A rubber lip seal for a 30 mm track keeps coolant and grit out of a motor whose shaft is only 25.002 to 25.011 mm there and too soft to run a lip on at 4,700 rpm. Measured forwards from the face of a circlip on the shaft, the lip touches at 7.3 mm and the shaft's seat ends at 11.8 mm. The seal is pushed on later from the front, back first, so its lip must slide up onto the track unharmed; 20,000 motors are built a year.

The lip runs at pi x 0.03 x 78 = 7.4 m/s with grit about, so the track has to be hard and smooth. The sleeve is turned from 100Cr6 tube, hardened to about 60 HRC and ground in the bore and outside.

The bore is 24.98 mm, about 0.03 mm tight on the shaft. That grips with 210,000 x 0.0012 x 0.31 / 2 = 39 MPa, enough to hold and seal without a key or adhesive.

The sleeve is 10 mm long and stays on the seat. Its outer ends fall by 0.5 mm over 1.4 mm, a lead-in of 20 degrees that opens the lip gently. The full 30 mm track runs from 1.4 to 8.6 mm, so the lip sits 1.3 mm inside its edge. Both ends are alike, and the sleeve can't be fitted the wrong way round.

The part in CadQuery (millimetres):

```python
"""Seal sleeve. The hardened track of the shaft seal."""

import cadquery as cq

SEAL_D = 30
LEAD_IN = 0.5
SLEEVE_L, SLEEVE_GRIP, SLEEVE_LEAD = 10, 0.02, 1.4  # the seal goes on back first, over a lead-in of 20 degrees
FRONT_BEARING = (25, 52, 15, 33.6)


def turned(corners):
    """A half section of corners (radius, z), revolved about z."""
    return cq.Workplane("XZ").polyline(corners).close().revolve(360, (0, 0), (0, 1))


def bush_outline(bore, outside, length, edge, lead):
    """lead: the length of the outer chamfers."""
    r, s = bore / 2, outside / 2
    return [(r + edge, 0), (s - edge, 0), (s, lead), (s, length - lead), (s - edge, length), (r + edge, length), (r, length - edge), (r, edge)]


SLEEVE_OUTLINE = bush_outline(FRONT_BEARING[0] - SLEEVE_GRIP, SEAL_D, SLEEVE_L, LEAD_IN, SLEEVE_LEAD)

sleeve = turned(SLEEVE_OUTLINE)

result = sleeve
```
